Forty banjo necks a year, each holding four strings that together pull 375 N. The datum is the flat under the fingerboard (39 × 393 × 5 mm), at the nut's front edge; the nut covers the next 6 mm. The pot's axis is 541 mm from the datum, and the neck leans back 2° from the head.

The heel seats on a rim of 139.7 mm radius, held by M5 studs 25 and 47 mm below the flat. A hoop of 146.9 mm radius and the skin's edge must lift out past it; they reach 10.6 mm below the flat, and up to 5 mm lower as the head is tightened. A 6 × 9 × 340 mm adjuster lies under the board, turned by a 4 mm key from the peghead.

Four machine heads clamp 14 mm through 10 mm holes, each with a screw 11.5 mm inboard. From the nut's back, a cover's screws sit at 4 mm (9.5 mm each side) and 32.5 mm (centre), a nameplate's at 83 mm (11 mm each side).

Maple with its grain along the neck is routed from both sides, with the peghead on an angle plate, then sanded and varnished.

The back is round, 20 mm in radius. It is 18 mm deep at the nut and grows by 0.5° toward a heel that sweeps down 62 mm. The adjuster's channel is 9 mm deep, so about 9 mm of wood remains at the nut, the thinnest place. A 12 mm wide way carries the key in and runs out on the peghead.

The peghead drops 15°, which presses the strings into the nut. It is 14 mm thick and 69 mm wide, with posts 42 mm apart in two rows 31 mm apart.

The heel is hollowed to the rim. Above the seat it is cut back to 148.1 mm, 1.2 mm clear of the hoop, and the step 15.6 mm down stops the skin's edge only after 5 mm of tightening. The studs screw into 3.5 mm pilots 37 mm deep. That is end grain, so they go in 35 mm.

The model, in FreeCAD:

```python
"""Neck."""

from math import cos, radians, sin, tan
import FreeCAD as App
import Part
from FreeCAD import Vector

POT_R = 279.4 / 2  # standard 11 inch head seat
RIM_WALL = 15
SKIN = 0.3
FLESH = 3
HOOP_PLAY, HOOP_ROOM = 0.6, 1.2  # over the skin, and to heel and fingerboard, so that it lifts off past them
HOOP_IN = POT_R + SKIN + HOOP_PLAY
HOOP_BAND = 3.3
HOOP_GROOVE = 2
HOOP_LIP = 1
HOOP_OUT = HOOP_IN + HOOP_BAND + HOOP_GROOVE + HOOP_LIP
HOOP_TOP = 1
HOOP_BACK = -11
HOOP_TRAVEL = 5
RELIEF_R, RELIEF_Z = HOOP_OUT + HOOP_ROOM, HOOP_BACK - FLESH - 2 * SKIN - HOOP_TRAVEL
BOLT_Z, ROD_Z = -29, -51
BOLT_IN = 35
BOLT_PILOT = (3.5, BOLT_IN + 2)
SCALE = 590
NECK_W = 39
BOARD_L = 393
BOARD_END_R = RELIEF_R
NECK_ANGLE, BOARD_T = 2, 5  # set back for the give of head, rim and neck under the tuned strings
NUT_T = 6
BACK_R, BACK_Z, BACK_TAPER, BACK_END = 20, 2, 0.5, 32  # the round back and its axis
HEEL_Y, HEEL_BEND, HEEL_DEPTH = -312, 55, 62
FLARE_Y, FLARE_R, FLARE_WAIST = -7, 26, 19  # hollow between back and peghead
PEG_ANGLE, PEG_T, PEG_HALF, PEG_WAIST, PEG_EDGE = 15, 14, 34.5, 20, 1.5
PEG_SIDE = [  # x, y and radius of each corner, from the neck to the crown
    (NECK_W / 2, -14, 0), (NECK_W / 2, 1.5, 6), (PEG_HALF, 14.5, 16), (PEG_HALF, 36, 13), (PEG_WAIST, 42, 6),
    (PEG_WAIST, 51, 6), (PEG_HALF, 56, 9), (PEG_HALF, 77, 14), (0, 108, 42),
]
PLATE_PILOT = (1.2, 8)
COVER_SCREWS = [*[(side * 9.5, 4) for side in (-1, 1)], (0, 32.5)]
BADGE_Y = 83
BADGE_SCREWS = [(side * 11, BADGE_Y) for side in (-1, 1)]
TUNER_HOLE = 10
TUNER_X = 21
TUNER_YS = (31, 62)
TUNERS = [(-1, 0, 0), (-1, 1, -30), (1, 1, 120), (1, 0, 30)]  # bass to treble: side, row, turn of the key
EAR_X = 11.5
EAR_PILOT = (1.6, 9)
POSTS = [(side * TUNER_X, TUNER_YS[row]) for side, row, _ in TUNERS]
EARS = [(side * (TUNER_X - EAR_X), TUNER_YS[row]) for side, row, _ in TUNERS]
TRUSS_Y, TRUSS_L, TRUSS_W, TRUSS_H, TRUSS_PLAY = 5, 340, 6, 9, 0.2
SOCKET_D = 7
SOCKET_L = 20
CHANNEL_ROUND, KEY_WAY_W, KEY_WAY_DEPTH, KEY_WAY_END = 2.5, 12, 8, 40
CHANNELS = [  # width, depth and both ends: for the rod, for its socket and for the key
    (TRUSS_W + TRUSS_PLAY, TRUSS_H, TRUSS_Y - TRUSS_L - 2, TRUSS_Y),
    (SOCKET_D + 1, TRUSS_H, TRUSS_Y - SOCKET_L - 2, TRUSS_Y + TRUSS_PLAY),
    (KEY_WAY_W, KEY_WAY_DEPTH, TRUSS_Y - CHANNEL_ROUND, KEY_WAY_END),
]
NECK_ON_POT = (
    App.Placement(Vector(0, BOARD_END_R, HOOP_TOP), App.Rotation(Vector(1, 0, 0), -NECK_ANGLE))
    * App.Placement(Vector(0, BOARD_L, -BOARD_T), App.Rotation())
)
PEG_ON_NECK = App.Placement(Vector(0, NUT_T, 0), App.Rotation(Vector(1, 0, 0), -PEG_ANGLE))


def back_line(offset=0):
    """(y, z) on the axis of the round back, or offset behind it: in the peghead, where it bends, and upright in the heel."""
    taper = radians(BACK_TAPER)
    y, z, r = HEEL_Y + HEEL_BEND * sin(taper), BACK_Z + HEEL_Y * tan(taper) - HEEL_BEND * cos(taper), HEEL_BEND - offset
    return (BACK_END, BACK_Z + BACK_END * tan(taper) - offset / cos(taper)), (y - r * sin(taper), z + r * cos(taper)), (y - r, z)


start, bend, upright = back_line()
foot = (upright[0], -HEEL_DEPTH)


def spine():
    """The axis of the round back, from the peghead to the foot of the heel."""
    middle = radians(135 + BACK_TAPER / 2)
    on_arc = Vector(0, upright[0] + HEEL_BEND + HEEL_BEND * cos(middle), upright[1] + HEEL_BEND * sin(middle))
    return [
        Part.LineSegment(Vector(0, *start), Vector(0, *bend)).toShape(),
        Part.Arc(Vector(0, *bend), on_arc, Vector(0, *upright)).toShape(),
        Part.LineSegment(Vector(0, *upright), Vector(0, *foot)).toShape(),
    ]


# peghead, drawn flat and then tilted onto the neck
corners = PEG_SIDE + [(-x, y, r) for x, y, r in PEG_SIDE[-2::-1]]
outline = Part.makePolygon([Vector(x, y, 0) for x, y, _ in corners + corners[:1]])
peghead = Part.Face(outline).extrude(Vector(0, 0, -PEG_T))
for x, y, radius in corners:
    if radius:
        corner = Vector(x, y, -PEG_T / 2)
        edge = min(peghead.Edges, key=lambda e: (e.CenterOfMass - corner).Length)
        peghead = peghead.makeFillet(radius, [edge])
top = max(peghead.Faces, key=lambda f: f.CenterOfMass.z)
peghead = peghead.makeFillet(PEG_EDGE, top.Edges)
peghead.Placement = PEG_ON_NECK

flare = Part.makeTorus(FLARE_WAIST + FLARE_R, FLARE_R)
flare.Placement = App.Placement(Vector(0, FLARE_Y, BACK_Z), App.Rotation(Vector(1, 0, 0), 90))
peghead = peghead.cut(flare).common(
    Part.makeBox(4 * PEG_HALF, SCALE, HEEL_DEPTH, Vector(-2 * PEG_HALF, FLARE_Y, -HEEL_DEPTH))
)

# neck and heel with their round back
circle = Part.makeCircle(BACK_R)
circle.Placement = App.Placement(Vector(0, *start), App.Rotation(Vector(1, 0, 0), 90 + BACK_TAPER))
back = Part.Wire(spine()).makePipeShell([Part.Wire([circle])], True, False)

rest = Part.makePolygon([
    Vector(0, *foot),
    Vector(0, -BOARD_L - RIM_WALL, -HEEL_DEPTH),
    Vector(0, -BOARD_L - RIM_WALL, BACK_R),
    Vector(0, BACK_END, BACK_R),
    Vector(0, *start),
])
side_face = Part.Face(Part.Wire(spine() + rest.Edges))
side_face.translate(Vector(-BACK_R - 1, 0, 0))
neck = side_face.extrude(Vector(2 * (BACK_R + 1), 0, 0)).fuse(back)
neck = neck.common(Part.makeBox(NECK_W, 2 * SCALE, HEEL_DEPTH, Vector(-NECK_W / 2, -SCALE, -HEEL_DEPTH)))
above = Part.makeBox(SCALE, 2 * SCALE, SCALE, Vector(-SCALE / 2, -SCALE, -PEG_EDGE))
above.Placement = PEG_ON_NECK
neck = neck.cut(above).removeSplitter().fuse(peghead).removeSplitter()

# seat on the rim, and room for the hoop
seat = Part.makeCylinder(POT_R, 2 * HEEL_DEPTH, Vector(0, 0, RELIEF_Z - HEEL_DEPTH))
relief = Part.makeCylinder(RELIEF_R, HEEL_DEPTH, Vector(0, 0, RELIEF_Z))
for tool in (seat, relief):
    tool.Placement = NECK_ON_POT.inverse()
    neck = neck.cut(tool)

for width, depth, y0, y1 in CHANNELS:
    channel = Part.makeBox(width, y1 - y0, depth, Vector(-width / 2, y0, -depth))
    upright_edges = [e for e in channel.Edges if e.BoundBox.ZLength > depth / 2]
    neck = neck.cut(channel.makeFillet(CHANNEL_ROUND, upright_edges))

down = Vector(0, 0, -1)
holes = [Part.makeCylinder(TUNER_HOLE / 2, PEG_T + 1, Vector(x, y, 0), down) for x, y in POSTS]
holes += [Part.makeCylinder(EAR_PILOT[0] / 2, EAR_PILOT[1], Vector(x, y, -PEG_T)) for x, y in EARS]
holes += [
    Part.makeCylinder(PLATE_PILOT[0] / 2, PLATE_PILOT[1], Vector(x, y, 0), down)
    for x, y in COVER_SCREWS + BADGE_SCREWS
]
for hole in holes:
    hole.Placement = PEG_ON_NECK
    neck = neck.cut(hole)

for z in (BOLT_Z, ROD_Z):
    bolt = Part.makeCylinder(
        BOLT_PILOT[0] / 2, 2 * BOLT_PILOT[1], Vector(0, POT_R - BOLT_PILOT[1], z), Vector(0, 1, 0)
    )
    bolt.Placement = NECK_ON_POT.inverse()
    neck = neck.cut(bolt)

result = neck.removeSplitter()
Part.show(result)
```
